We need the short axle that carries and drives a steered front wheel on a toy crawler, 400,000 a year. Datum: the point where wheel axis and steering axis cross; distances run outward, in mm.

Inboard, a drive cup of 10 outside diameter has a bore of 6.2 to 6.6, ends 2.2 beyond the datum and has two slots 1.8 wide. A steel pin of 1.5 x 10, through the datum and across the axle, takes the torque from the slots. The axle swings 24 degrees each way against the cup.

It turns in a plastic sleeve: bore 11.9 up to 6, then about 8.4 up to 16.2. The sleeve is slid on from outside, and the wheel must not pull out of it. The wheel has a hexagon socket, 7.2 across flats, from 16.5 to 21.5, and is held by a 2.6 mm tapping screw that enters 6 deep.

Torque is up to 0.11 N m. A hard landing puts about 40 N on the wheel at 19.5, an estimate. Dust, no grease later.

Acetal suits a part that slides at both ends and never sees grease again. At this number it is moulded in one piece, parted along its axis, with a slide for the screw hole.

A 6 mm ball centres the axle in the cup, and the cross pin is pressed through it. Behind the ball the neck is 3.4 mm thick. At 24 degrees its edge reaches 2.2 x tan 24 + 1.7 / cos 24 = 2.8 mm from the cup's axis, inside the 3.3 mm radius of the mouth. In torsion it sees 14 MPa at 110 N mm.

A 9.8 mm flange stops 0.1 mm short of the sleeve's shoulder and keeps the wheel on. The journal is 8.2 mm in diameter and runs the full length of the sleeve. The hexagon is 7 mm across flats, so its corners, 8.1 mm apart, pass through the sleeve at assembly. The screw hole runs the length of the journal and keeps the walls even.

CAD program (CadQuery, mm):

```python
"""Stub axle. Along z from the centre of its ball; the cross pin lies along x."""

from math import cos, radians
import cadquery as cq

SNUG = 0.03
PILOT_WHEEL = 2.05
FRONT_TRACK = 129
HEXAGON = 7
HEX_FROM = -3
HEX_TO = 2
KINGPIN_X = 45
DRIVE_BALL = 6
CROSS_PIN = 1.5
JOURNAL = 8.2

hex_from, hex_to = FRONT_TRACK / 2 - KINGPIN_X + HEX_FROM, FRONT_TRACK / 2 - KINGPIN_X + HEX_TO

ball = cq.Workplane("XY").sphere(DRIVE_BALL / 2).rotate((0, 0, 0), (0, 0, 1), 200)
shaft = (
    cq.Workplane("XZ")
    .polyline([(0, 1), (1.7, 1), (1.7, 3.8), (2.6, 4.8), (4.9, 4.8), (4.9, 5.9), (JOURNAL / 2, 5.9), (JOURNAL / 2, hex_from), (0, hex_from)])
    .close()
    .revolve(360, (0, 0), (0, 1))
)
hexagon = (
    cq.Workplane("XY", origin=(0, 0, hex_from))
    .polygon(6, HEXAGON / cos(radians(30)))
    .extrude(hex_to - hex_from)
)
pilot = (
    cq.Workplane(cq.Plane(origin=(0, 0, hex_to), xDir=(1, 0, 0), normal=(0, 0, -1)))
    .circle((PILOT_WHEEL + 0.1) / 2)
    .extrude(hex_to - 6, taper=0.6)
)
cross_pin = (
    cq.Workplane("YZ", origin=(-DRIVE_BALL, 0, 0))
    .circle((CROSS_PIN - SNUG) / 2)
    .extrude(2 * DRIVE_BALL)
)

result = ball.union(shaft).union(hexagon).cut(pilot).cut(cross_pin)
```
